At the rear of an exhibit, a level rail meets the top of an upright post. This part ties them together and hides a screw head below. Datum: the post's axis at its top, which is flush with the rail's.

- Post 15 × 15 mm, with an M3 thread in its end, on the axis.
- Rail 15 mm wide, running forward from the post's front face, with an M3 thread 18 mm in front of the axis.
- On the post's rear face, 40 mm down, sits a cap screw head, 7 mm across and 4 mm high. A visitor 1.5 m behind, with eyes 380 mm above the datum, shouldn't see it.
- A duster may push the part's free edge with 20 N.
- A second one stands 90 mm to the side. Four are made a year.

One bent plate can do both jobs: a flat on top for the two screws, and a flap that slopes down behind the post.

The flat is 36 mm long and bridges the joint. The bend starts 2.5 mm behind the post, so its inside radius of 4 mm stays clear of the post's edge. The flap drops at 50° for 50 mm, and its lower edge ends 40 mm below the flat's underside. The visitor's line of sight to the bottom of the screw head crosses that edge 34 mm down, so the head is hidden. The slope leaves room for the short arm of a key at the screw.

At 44 mm wide, the part covers the post generously and leaves 46 mm to its twin. A 20 N push on the edge has a lever of at most 61 mm about the post's screw. The 3 mm plate has a modulus of 61 mm³ beside that hole, so it sees 1,220 / 61 = 20 MPa. 5052 bends cleanly at this radius. The four corners are rounded to 4 mm for hands and dusters.

CAD program (build123d, mm):

```python
"""Corner tab. Its origin is on the flat's underside where the bend starts, 10 mm behind the post's axis; y runs to the rear, z up."""

import math
from build123d import *

TAB_W, TAB_FLAT, TAB_SLOPE_L, TAB_ANGLE, TAB_SCREW_PITCH = 44, 36, 50, 50, 18
TAB_T, TAB_BEND_R, TAB_CORNER_R = 3, 4, 4
X = Vector(1, 0, 0)
CLEAR = {3: 3.4, 4: 4.5, 5: 5.5, 6: 6.6, 8: 9}


def polar(radius, angle):
    return radius * math.cos(math.radians(angle)), radius * math.sin(math.radians(angle))


def pierce(holes):
    """Cuts (x, y, diameter) holes from the sketch that is being drawn."""
    for d in {hole[2] for hole in holes}:
        with Locations(*[hole[:2] for hole in holes if hole[2] == d]):
            Circle(d / 2, mode=Mode.SUBTRACT)


TAB_HEEL = 10  # from the post's screw to the bend
TAB_HOLES = [(0, -TAB_HEEL, CLEAR[3]), (0, -TAB_HEEL - TAB_SCREW_PITCH, CLEAR[3])]

with BuildPart() as part:
    with BuildSketch():
        Rectangle(TAB_W, TAB_FLAT, align=(Align.CENTER, Align.MAX))
        pierce(TAB_HOLES)
    extrude(amount=TAB_T)
    revolve(part.faces().sort_by(Axis.Y)[-1], Axis((0, 0, -TAB_BEND_R), -X), TAB_ANGLE)
    slope = Vector(0, *polar(1, -TAB_ANGLE))
    extrude(part.faces().filter_by(Axis((0, 0, 0), slope))[0], TAB_SLOPE_L, dir=slope)
    corners = part.edges().filter_by(lambda edge: abs(edge.length - TAB_T) < 0.01).group_by(Axis.Y)
    fillet(corners[0] + corners[-1], TAB_CORNER_R)

result = part.part
```
